- Seats the filter in a robot vacuum's ABS dust container, so that all air passes through it.
- Datum: the container's front left inner corner at its rim; x right, y back, depth down. Inside it is 144 × 92 × 49 mm deep; walls have about 0.6 degrees of draft.
- Filter: 111 × 51 × 10 mm cassette with a foam band 1.9 mm thick round its edge. The owner lifts it out from above.
- Clean air leaves through the front wall: x = 13 to 63, depth 3 to 10.
- Dirty air enters through the front wall below depth 25.
- A 0.5 mm rubber flap lies on that wall, x = 45 to 111, depth 16 to 40. Its upper margin must be held.
- The lid seals on the holder's top opening at the rim. Four posts under the lid end 0.1 mm above the cassette's frame.
- Dust must tip out beside the holder.
- Pressure difference 4,000 Pa; washed with water; 100,000 a year.

The air outlet is high on the front wall, so the filter lies flat beneath it, in the front left corner. The rest of the opening stays free for tipping out dust.

The pocket is 114 × 54 mm at the rim. That leaves 1.5 mm round the cassette there, but 1.34 at the foam, 15 mm down, because the pocket has 0.6 degrees of draft. So the 1.9 mm foam is squeezed by 0.56. This seals the edge and holds the filter by friction while the lid is open, so it lifts out by hand. In use the suction pulls the filter up with as much as 0.111 × 0.051 × 4,000 = 23 N. That is too much to leave to the foam, so the lid's four posts hold the filter down.

Walls and floor are 1.6 mm. The floor lies from 20 to 21.6 mm deep, clear of the inlet below. It is open except for a 3.3 mm ledge and one middle bar, so air reaches nearly the whole filter.

I use ABS, like the container, because the two bond well. The outer walls follow the container's draft with a 0.05 mm glue gap. A shallow rebate in the front wall takes the flap's upper margin, which is glued in: the rebate is open below and leaves the flap 0.1 mm of play, so it can't hold it alone. A window in the same wall meets the outlet; it needs the mould's only side action.

The part in build123d (millimetres):

```python
"""Filter holder, drawn where it stands in the robot: x right, y forward, z up.
The brief's datum lies at x = -78.2, y = -47, z = 61; its y and its depth run against y and z here."""

import math
from build123d import *

WALL, THIN = 2, 1.6
DRAFT = 0.6
SLOPE = math.tan(math.radians(DRAFT))
PLAY = 0.3  # between mouldings that move
GLUE = 0.05


def both(v, middle=0):
    return middle - v, middle + v


BIN_X = 80.2
BIN_FRONT = -45
BIN_TOP = 61
TANK_X, TANK_Y = 66, -139  # inner faces of the dust room's right and rear walls
INLET_X, INLET_Z, OUTLET_X, OUTLET_Z = 30, (23, 36), (-65, -15), (51, 58)
AIR_PORT = (73, 55)
VALVE_HOLE = 2.6
FLAP_X = 33
FLAP_Z = (20.5, 45)
FLAP_T = 0.5
HOLDER_L = 114
HOLDER_W = 54
FILTER_Z = (41, 51)
FILTER_GAP = 1.5
FILTER_X = both(HOLDER_L / 2, WALL + THIN + GLUE + HOLDER_L / 2 - BIN_X)
FILTER_Y = both(HOLDER_W / 2, BIN_FRONT - WALL - THIN - GLUE - HOLDER_W / 2)


def outline(*corners, r=0):
    with BuildSketch() as plan:
        Polygon(*corners, align=None)
        if r:
            fillet(plan.vertices(), r)
    return plan.sketch


def slab(xs, ys, r=0):
    (x0, x1), (y0, y1) = sorted(xs), sorted(ys)
    return outline((x0, y0), (x1, y0), (x1, y1), (x0, y1), r=r)


def discs(r, *places):
    with BuildSketch() as plan:
        with Locations(*(places or [(0, 0)])):
            Circle(r)
    return plan.sketch


def joined(*sketches, less=(), within=None):
    with BuildSketch() as plan:
        for sketch in sketches:
            add(sketch)
        for sketch in less:
            add(sketch, mode=Mode.SUBTRACT)
        if within:
            add(within, mode=Mode.INTERSECT)
    return plan.sketch


def prism(sketch, start, end, taper=DRAFT, plane=Plane.XY):
    """The sketch, laid at start and extruded to end, narrowing by its draft."""
    base, way, solids = plane.offset(start), plane.z_dir * math.copysign(1, end - start), []
    for face in sketch.faces():
        with BuildPart() as body:
            extrude(base * face, abs(end - start), dir=way)
            if taper:
                draft([f for f in body.faces() if abs(f.normal_at().dot(way)) < 0.5], Plane(base.origin, z_dir=way), taper)
        solids += body.solids()
    return solids


def pad(*args, **words):
    add(prism(*args, **words))


def pocket(*args, **words):
    add(prism(*args, **words), mode=Mode.SUBTRACT)


FRONT = Plane((0, 0, 0), x_dir=(1, 0, 0), z_dir=(0, -1, 0))  # sketches in x and z; levels count toward the rear
FAR = 200


def dust_plan(less=0.0):
    return slab((WALL - BIN_X + less, TANK_X - less), (TANK_Y + less, BIN_FRONT - WALL - less), 3)


def bin_ports():
    """Inlet, outlet and the air valve's hole."""
    return [prism(plan, -BIN_FRONT - 0.2, -BIN_FRONT + 4.2, taper=1, plane=FRONT)[0] for plan in (slab(both(INLET_X), INLET_Z, 3), slab(OUTLET_X, OUTLET_Z, 3), discs(VALVE_HOLE / 2, AIR_PORT))]


def filter_plan(less=0.0):
    return slab((FILTER_X[0] + less, FILTER_X[1] - less), (FILTER_Y[0] + less, FILTER_Y[1] - less), 3 - less / 2)


def holder_corner(more=0.0):
    return slab((-FAR, FILTER_X[1] + THIN + more), (FILTER_Y[0] - THIN - more, 0), 3 + THIN + more)


FLAP_Y = BIN_FRONT - WALL - (BIN_TOP - FLAP_Z[1]) * SLOPE - GLUE

low = FILTER_Z[0]
with BuildPart() as holder:
    pad(joined(holder_corner(), within=dust_plan(GLUE)), BIN_TOP, low - THIN, taper=DRAFT - 0.05)
    pocket(filter_plan(), BIN_TOP, low)
    pocket(joined(filter_plan(FILTER_GAP + 2), less=[slab(both(1.5, sum(FILTER_X) / 2), both(FAR))]), low, low - THIN, taper=0)
    add(bin_ports()[1], mode=Mode.SUBTRACT)
    pocket(slab(both(FLAP_X + PLAY), (FLAP_Y - FLAP_T - 0.12, 0)), low - THIN, FLAP_Z[1] + 0.1)  # this rebate takes the flap's upper margin, which is glued in

result = holder.part
```
